A servo's output gear needs a stop that stands on its upper face, 9.6 mm from the axis, and runs against a fixed plastic lug at each end of the travel with the full stall torque of 6.9 N·m. The gear offers a hole of 3 mm, 3.6 mm deep with a 0.2 mm countersink; the lugs begin 0.4 mm above the gear's face and have round seats for a diameter of 4.4 mm, and the cover's underside is 3.9 mm above the gear. It must never work loose in grease and vibration, and we use 20,000 a year.

At 9.6 mm radius the stall torque becomes 719 N. It acts about 1.85 mm above the gear, so a 3.01 mm shank bends to 719 × 1.85 / 2.68 ≈ 500 MPa. Hardened bearing steel takes that with room to spare.

A head of 4.4 mm fills the lug's seat and spreads the load on the plastic. It is 3.5 mm high: it uses most of the lug's height and still clears the cover by 0.4 mm. Its underside sits flat on the gear, which sets the depth when the pin is pressed in.

The shank is 0.01 mm larger than its hole and 3.4 mm long, so it stops 0.2 mm short of the bottom. Heading forms head and shank from wire with hardly any waste, and only the shank is ground after hardening. Both ends have 0.2 mm chamfers.

The model, in CadQuery:

```python
"""Stop pin. Its origin lies under the head."""

import cadquery as cq

PIN_CHAMFER = 0.2
STOP_BORE = 3
STOP_PRESS = 0.01
STOP_SHANK_L = 3.4
STOP_D = STOP_BORE + STOP_PRESS
STOP_HEAD_D = 4.4
STOP_HEAD_H = 3.5

result = (
    cq.Workplane("XY")
    .circle(STOP_HEAD_D / 2)
    .extrude(STOP_HEAD_H)
    .union(cq.Workplane("XY").circle(STOP_D / 2).extrude(-STOP_SHANK_L))
    .faces("<Z or >Z")
    .edges()
    .chamfer(PIN_CHAMFER)
)
```
